This core carries the 50 Hz field of a 45 kW two-pole motor, 0.031 Wb per pole, and holds a winding with 120 mm² of bare copper in each of 36 slots, made of enamelled strands of 1.32 mm copper wire that are fed in from the bore. It sits in a 368 mm bore, 210 mm long, of an iron frame with a 12 mm shell, and must not turn there under a peak torque of 590 N m; on the same axis runs a rotor of 207.8 mm, with a radial air gap of 0.9 to 1.2 mm. Each slot must also keep a wedge from falling into the bore, and 4,000 cores are needed a year.

The field alternates, so the core is a stack of thin sheets: M400-50A, 0.5 mm thick, stamped and interlocked to 210 mm. The bore of 210 mm leaves a gap of 1.1 mm.

The slots widen outward so that the teeth between them keep parallel sides, 9.3 mm wide, and the flux density stays even along each tooth. The slots end at a radius of 134.5 mm. That leaves a yoke of 49.6 mm, which carries half the flux at 0.0155 / (0.0496 × 0.210) = 1.5 T. A slot measures about 300 mm², so copper fills 40 % and leaves room for insulation.

The 3.6 mm mouths pass the strands, and lips 2 mm deep hold the wedges.

The back is ground to 368.19 mm and shrunk into the warmed frame. The 0.19 mm of interference grips along the whole length, far above 590 N m, without keys or pins that would cut into the yoke.

CAD program (CadQuery, mm):

```python
"""Stator core."""

from math import cos, radians, sin, tan
import cadquery as cq

CORE_LENGTH = 210
STATOR_R = 184
BORE_R = 105
STATOR_FIT = 0.19
SLOTS, SLOT_FROM, SLOT_CENTRE, SLOT_R, SLOT_MOUTH = 36, 107, 128, 6.5, 3.6


def slot_half(at):
    """Half the slot's width at a radius."""
    lean = radians(180 / SLOTS)
    return SLOT_R / cos(lean) - (SLOT_CENTRE - at) * tan(lean)


def slot(start):
    """A stator slot between parallel teeth, from the radius start outward"""
    lean, half = radians(180 / SLOTS), slot_half(start)
    u, v = SLOT_CENTRE - SLOT_R * sin(lean), SLOT_R * cos(lean)
    return (
        cq.Workplane("XY")
        .moveTo(u, v)
        .lineTo(start, half)
        .lineTo(start, -half)
        .lineTo(u, -v)
        .threePointArc((SLOT_CENTRE + SLOT_R, 0), (u, v))
        .close()
        .extrude(CORE_LENGTH)
    )


punch = slot(SLOT_FROM).union(
    cq.Workplane("XY").center(BORE_R, 0).rect(10, SLOT_MOUTH).extrude(CORE_LENGTH)
)
punches = (
    cq.Workplane("XY")
    .polarArray(0, 0, 360, SLOTS)
    .eachpoint(lambda loc: punch.val().moved(loc))
)
core = (
    cq.Workplane("XY")
    .circle(STATOR_R + STATOR_FIT / 2)
    .circle(BORE_R)
    .extrude(CORE_LENGTH)
    .cut(punches)
)

result = core
```
